- The face and front body of a toy sloth that hangs from a rail, seen from both sides. A child pushes it on sideways.
- Only one thing holds it: a cradle peg at x 34.8, z -18, from y = +1 to -3.5. It is a hexagon 4 mm across flats, drawn out 2 mm along x.
- Datum for all this: midway between the crank axles, on the centre plane; x forward, z up, y left.
- The peg's lug lies against the head at y = +1 and reaches up to z -14.8.
- Gear case behind: to x 30, top at z 10, top corner radius 9.
- Pressing 10 N down on the nose puts 10 N x 29 mm on the peg if the nose is at x 64. Stay within x 75.
- 50,000 a year.

With a single peg, the socket matters most: it takes 290 N·mm when the nose is pressed. A 2 mm plate alone would give it little depth, so a boss of 9 x 6.4 mm on the right side makes it 4.5 mm deep, with about 1.1 mm of wall, and 0.9 mm at the corners beside the long flats. The two long flats grip by 0.07 mm over the last 2 mm and the others guide, so a hand can still push the head on. How firmly it stays is to be tested.

The plate runs back over the case's rounded shoulder with 0.2 mm of room, so a push from below is caught there.

It is injection moulded in ABS, parted in the middle of the plate, which puts a face on both sides. The face stands 0.5 mm proud, eyes and nose 1 mm, and the smile and eye patches are left low. All of it stays above z -10, clear of the lug.

CAD program (CadQuery, mm):

```python
"""Sloth head, drawn in side view from the brief's datum: X forward, Y up (the brief's z), Z to the animal's right (the brief's -y)."""

import math
import cadquery as cq

DRAFT = 1
LEAD_IN = 0.3
GAP = 0.2  # end play, and room between pieces that stand still
GRIP_PLAY = 0.05
KEY_GRIP, KEY_RELIEF = 0.07, 0.2  # a hexagon is gripped by two crowned flats and guided by the other four, and its corners stand free
KEY_LAND = 2  # only the far end of its socket grips
CASE_X = 30
CASE_TOP = 10
CASE_BOTTOM = -18
CASE_TOP_R = 9
LUG_X = 34.8
LUG_D = 6.4
LUG_AF = 4
LUG_STRETCH = 2
PLATE_T, RELIEF = 2, 0.5
PLATE_BOSS_L, PLATE_BOSS_H = 9, 2.5
SLOTH_FRONT = [(30, -19), (38.5, -16.5), (45.5, -14), (53, -13), (59, -9), (63, -2), (64, 4.5), (62, 11.5), (57, 16.5), (49.5, 19), (42.5, 16.5), (37, 13.5), (28.5, 12), (20, 12.2)]
SLOTH_FACE = [(49.5, 17.8), (41.5, 14.3), (37.3, 7.5), (37.3, -0.5), (41, -5.5), (49.5, -9), (56, -9.3), (61, -4.5), (62.6, 4), (59, 12.8)]
SLOTH_EYES, SLOTH_EYE_D = [(56.8, 5), (45.2, 9.6)], 2.6
SLOTH_PATCHES = [[[(58.9, 5.6), (56.2, 7.1), (54.7, 4.4)], [(54.7, 4.4), (56.8, -0.2), (57.3, -5.2)], [(58, -5.3), (59.4, 0), (58.9, 5.6)]],
                 [[(45.4, 7.4), (47.4, 10), (44.4, 11.7)], [(44.4, 11.7), (40.2, 8.4), (38.4, 3.4)], [(39.1, 3.1), (41.8, 6.2), (45.4, 7.4)]]]
SLOTH_SMILE = [[(54.3, -2.7), (47.3, -4), (43, 2)], [(43.7, 2.2), (47.9, -2.3), (54.1, -2)]]
SLOTH_NOSE_AT, SLOTH_NOSE_D, SLOTH_NOSTRILS, SLOTH_NOSTRIL_D = (50, 3), 6.4, [(51.2, 2.4), (48.8, 3.6)], 1.2


def polar(length, angle):
    return length * math.cos(math.radians(angle)), length * math.sin(math.radians(angle))


def outline(arcs):
    """A closed chain of three-point arcs; straight lines close what lies between them."""
    end = arcs[0][0]
    shape = cq.Workplane("XY").moveTo(*end)
    for start, middle, following in arcs:
        if start != end:
            shape = shape.lineTo(*start)
        shape = shape.threePointArc(middle, following)
        end = following
    return shape.close()


def hexagon(across, stretch=0):
    """The corners of a hexagon of this size across flats, one on +X, drawn out along X by stretch."""
    return [(x + math.copysign(stretch / 2, x), y) for x, y in (polar(across / math.sqrt(3), 60 * k) for k in range(6))]


def key_section(across, stretch=0):
    """The hole for such a hexagon. The two flats that lie along X grip it, and the others guide it."""
    corners, lands = hexagon(across + KEY_RELIEF, stretch), [hexagon(across + fit, stretch) for fit in (GRIP_PLAY, GRIP_PLAY, -KEY_GRIP) * 2]
    return outline([[corners[k - 1], tuple((a + b) / 2 for a, b in zip(land[k - 1], land[k])), corners[k]] for k, land in enumerate(lands)])


def key_socket(across, depth, stretch=0):
    """The room of a push fit on +Z that carries torque, with a lead-in and a slip fit at its mouth."""
    flares = (0, 2 * LEAD_IN), (LEAD_IN, 2 * KEY_GRIP), (depth - KEY_LAND, 0), (depth, 0)
    sections = [key_section(across + flare, stretch).val().moved(cq.Location((0, 0, z))) for z, flare in flares]
    return cq.Workplane(obj=cq.Solid.makeLoft(sections, True))


def body_plate(points):
    """The front half of a body: its outline less room for the gear case, and a boss for the cradle's peg."""
    case_room = (
        cq.Workplane("XY")
        .box(2 * (CASE_X + GAP), 2 * CASE_X, 2 * PLATE_T)
        .edges("|Z and >Y")
        .fillet(CASE_TOP_R + GAP)
        .translate((0, CASE_TOP + GAP - CASE_X, 0))
    )
    plate = (
        cq.Workplane("XY")
        .moveTo(*points[0])
        .spline(points[1:], includeCurrent=True)
        .lineTo(points[-1][0], 0)
        .lineTo(CASE_X, 0)
        .close()
        .extrude(PLATE_T / 2, both=True)
        .cut(case_room)
    )
    boss_root = (
        cq.Workplane("XY", origin=(LUG_X, CASE_BOTTOM, 0))
        .slot2D(PLATE_BOSS_L, LUG_D)
        .extrude(PLATE_T / 2, both=True)
    )
    boss = (
        cq.Workplane("XY", origin=(LUG_X, CASE_BOTTOM, PLATE_T / 2))
        .slot2D(PLATE_BOSS_L, LUG_D)
        .extrude(PLATE_BOSS_H, taper=DRAFT)
    )
    socket = key_socket(LUG_AF, PLATE_T + PLATE_BOSS_H, LUG_STRETCH).translate((LUG_X, CASE_BOTTOM, -PLATE_T / 2))
    return plate.union(boss_root).union(boss).cut(socket)


face = (
    cq.Workplane("XY", origin=(0, 0, PLATE_T / 2))
    .spline(SLOTH_FACE, periodic=True, makeWire=True)
    .extrude(RELIEF)
)
for hollow in (SLOTH_SMILE, *SLOTH_PATCHES):
    face = face.cut(outline(hollow).extrude(PLATE_T))

raised = (
    cq.Workplane("XY", origin=(0, 0, PLATE_T / 2))
    .pushPoints(SLOTH_EYES)
    .circle(SLOTH_EYE_D / 2)
    .pushPoints([SLOTH_NOSE_AT])
    .circle(SLOTH_NOSE_D / 2)
    .pushPoints(SLOTH_NOSTRILS)
    .circle(SLOTH_NOSTRIL_D / 2)
    .extrude(2 * RELIEF)
)

# The same relief stands on both faces of the plate
relief = face.union(raised)
head = body_plate(SLOTH_FRONT).union(relief).union(relief.mirror("XY"))

result = head
```
